Please design a rack for at least 30 glass vials of 22.5 x 75 mm. A robot's probe dips into each one, and the operator takes the loaded rack away by hand. Solvents will drip on it.

It sits in a steel carrier, 119 x 408 mm inside. The carrier's front and rear walls stand 95 and 95.5 mm above its floor, its side walls 20.5 mm. Datum: the inner front left corner, at the floor. Pins 6 mm thick stand 10.5 mm above the floor, in columns 13.5 and 87.5 mm from the left and five rows that start at 17.5 mm and go on every 95 mm. The probe reaches 344 mm back from the datum, and its tip goes down to 15 mm above the floor.

The rack must go in one way round only. For this the carrier has a tab at its rear right corner, 97.5 mm up, that reaches 14 mm in from the right wall and 10.5 mm from the rear wall. One rack a machine, 40 machines a year.

At 40 a year a mould doesn't pay, so the rack is milled from a polypropylene block, 115 x 402 x 93 mm. The price is weight, about 2.7 kg empty.

Four rows of ten wells hold 40 vials. A well is 24 mm wide for a 22.5 mm vial, and 72 mm deep, so 3 mm of glass stands out to be gripped. Across the rack the wells are 27.5 mm apart, with 3.5 mm of wall; a fifth row wouldn't fit.

Centred in the block, the rearmost wells would be 353 mm back, out of the probe's reach. The whole field is moved 33 mm forward, which brings them to 320 mm. The wells' floors are 21 mm up, 6 mm above the tip's lowest point.

Ten holes underneath, 7.3 mm wide and 12 mm deep, clear the pins. One corner is cut off by 23 mm to pass the tab; turned round, a full corner meets it. With the rack on its pins, the tab reaches 12 mm over the block from the right and 8 mm from the rear, together 20 mm. A cut of 20 mm would leave its corner no gap; 23 mm clears it by 2.1 mm.

With 40 full vials of some 35 g the rack weighs about 4.1 kg. The carrier's walls hide its ends, and plain long sides, wet with solvent, could slip from the hands. So each long side has a finger groove 2 mm deep along its whole length, from 60 to 80 mm above the underside and clear of the carrier's side walls. The fingers lift by its upper edge, with some 20 N a side. It leaves 2.25 mm of wall at the wells.

CAD program (FreeCAD, mm):

```python
"""Vial rack. Its origin is the middle of the underside, 59.5 mm to the right of the brief's datum and 204.5 mm behind it.

The places of pins, carriers, rack and wells are in the machine's coordinates, where that datum lies at x = -471.5, y = 27.5.
"""

import FreeCAD as App
import Part
from FreeCAD import Vector

DOWN = Vector(0, 0, -1)


def row(first, pitch, count):
    return [first + pitch * k for k in range(count)]


PIN_X = row(-532, 74, 15)
PIN_Y = row(45, 95, 5)
PIN_H = 12
PIN_HOLE = 6.8
PINS = [(x, y) for x in PIN_X for y in PIN_Y]
CARRIERS = {
    "Left carrier": ((-590, -477), (14, 440), 32, 16, 12, 0),
    "Rack carrier": ((-473, -351), (26, 437), 95, 97, 22, 12),
    "Large bottle carrier": ((-102, 6), (30, 342), 14, 60, 12, 0),
    "Spare carrier": ((9, 109), (30, 440), 38, 92, 12, 14),
    "Small bottle carrier": ((120, 296), (30, 440), 20, 20, 16, 0),
    "Dark carrier": ((299, 386), (18, 440), 55, 32, 30, 0),
    "Right carrier": ((392, 588), (30, 440), 52, 12, 12, 16),
}
RACK, RACK_AT, WELL_D, WELL_DEEP, WELLS, WELL_PITCH = (115, 402, 93), (-412, 232), 24, 72, (4, 10), (27.5, 33)  # for 20 mL vials, 22.5 x 75
WELLS_Y = 199  # the wells lie toward the front, all within the probe's reach
RACK_CUT = 23  # the carrier's tab takes up 20 of it
GRIP_DEEP, GRIP_Z = 2, (60, 80)  # a finger groove along each long side


def holes(points, out, d, depth):
    """Holes from the face that looks toward out."""
    return [Part.makeCylinder(d / 2, depth, p, out * -1) for p in points]


def pins_under(xs, ys):
    return [p for p in PINS if xs[0] < p[0] < xs[1] and ys[0] < p[1] < ys[1]]


rack = Part.makeBox(*RACK, Vector(-RACK[0] / 2, -RACK[1] / 2, 0))
corner = [e for e in rack.Edges if e.CenterOfMass.x > RACK[0] / 2 - 0.01 and e.CenterOfMass.y > RACK[1] / 2 - 0.01]
rack = rack.makeChamfer(RACK_CUT, corner)

well_xs = row(-WELL_PITCH[0] * (WELLS[0] - 1) / 2, WELL_PITCH[0], WELLS[0])
well_ys = row(WELLS_Y - RACK_AT[1] - WELL_PITCH[1] * (WELLS[1] - 1) / 2, WELL_PITCH[1], WELLS[1])
cuts = holes([Vector(x, y, RACK[2]) for x in well_xs for y in well_ys], Vector(0, 0, 1), WELL_D, WELL_DEEP)

for x in (-RACK[0] / 2, RACK[0] / 2):
    # half of each box lies outside the rack
    cuts.append(Part.makeBox(2 * GRIP_DEEP, RACK[1], GRIP_Z[1] - GRIP_Z[0], Vector(x - GRIP_DEEP, -RACK[1] / 2, GRIP_Z[0])))

cuts += holes([Vector(x - RACK_AT[0], y - RACK_AT[1], 0) for x, y in pins_under(*CARRIERS["Rack carrier"][:2])], DOWN, PIN_HOLE + 0.5, PIN_H)

result = rack.cut(cuts)
Part.show(result)
```
